Recirculating balls in a linear carriage make a half turn in each end cap. The cap forms the outside of the turn; this part forms the inside. Its datum is the turn's centre, on the flat face where cap and carriage meet.

- Balls: 3 mm, running on a half circle of 3.1 mm radius, from the loaded row to a return bore 6.2 mm away.
- The ball way in the cap is 3.3 mm across.
- Seat in the cap: half-round, 2.1 mm radius, 4.32 mm between its flat end faces. The part must stay in it by itself while the cap is handled.
- The carriage's flat end face closes the seat.
- Loads are only those of balls pushing one another round, in grease.
- 6,000 a year.

Separate from the cap, this becomes half a spool that a plain two-part mould can make. As one piece with the cap, its groove would be an undercut.

The groove has the 1.65 mm radius of the ball way, so the waist is 3.1 - 1.65 = 1.45 mm in radius. That leaves 0.15 mm between waist and ball. Acetal slides well against steel balls and gives a little under their knocks.

The spool is 4.4 mm high in a 4.32 mm seat. This 0.08 mm of squeeze holds it without glue or a snap. Its 2 mm radius leaves 0.1 mm to the seat's curved side, so it grips at the ends only. Chamfers of 0.3 mm on the end rims help it in. The parting line lies on the flat face, so no seam runs along the groove.

The part in OpenSCAD (millimetres):

```openscad
// Turn guide. Half a spool toward +x: the inside of a ball turn.

$fn = 96;

LEAD_IN = 0.3;
TURN_R = 3.1;  // the turns and the return bore
WAY_D = 3.3;
SPOOL_R = 2;
SPOOL_H = 4.4;

module spool_profile() {
    difference() {
        polygon([
            [0, -SPOOL_H / 2],
            [SPOOL_R - LEAD_IN, -SPOOL_H / 2],
            [SPOOL_R, -SPOOL_H / 2 + LEAD_IN],
            [SPOOL_R, SPOOL_H / 2 - LEAD_IN],
            [SPOOL_R - LEAD_IN, SPOOL_H / 2],
            [0, SPOOL_H / 2]
        ]);
        translate([TURN_R, 0])
            circle(d = WAY_D);
    }
}

module guide() {
    rotate([0, 0, -90])
        rotate_extrude(angle = 180)
            spool_profile();
}

guide();
```
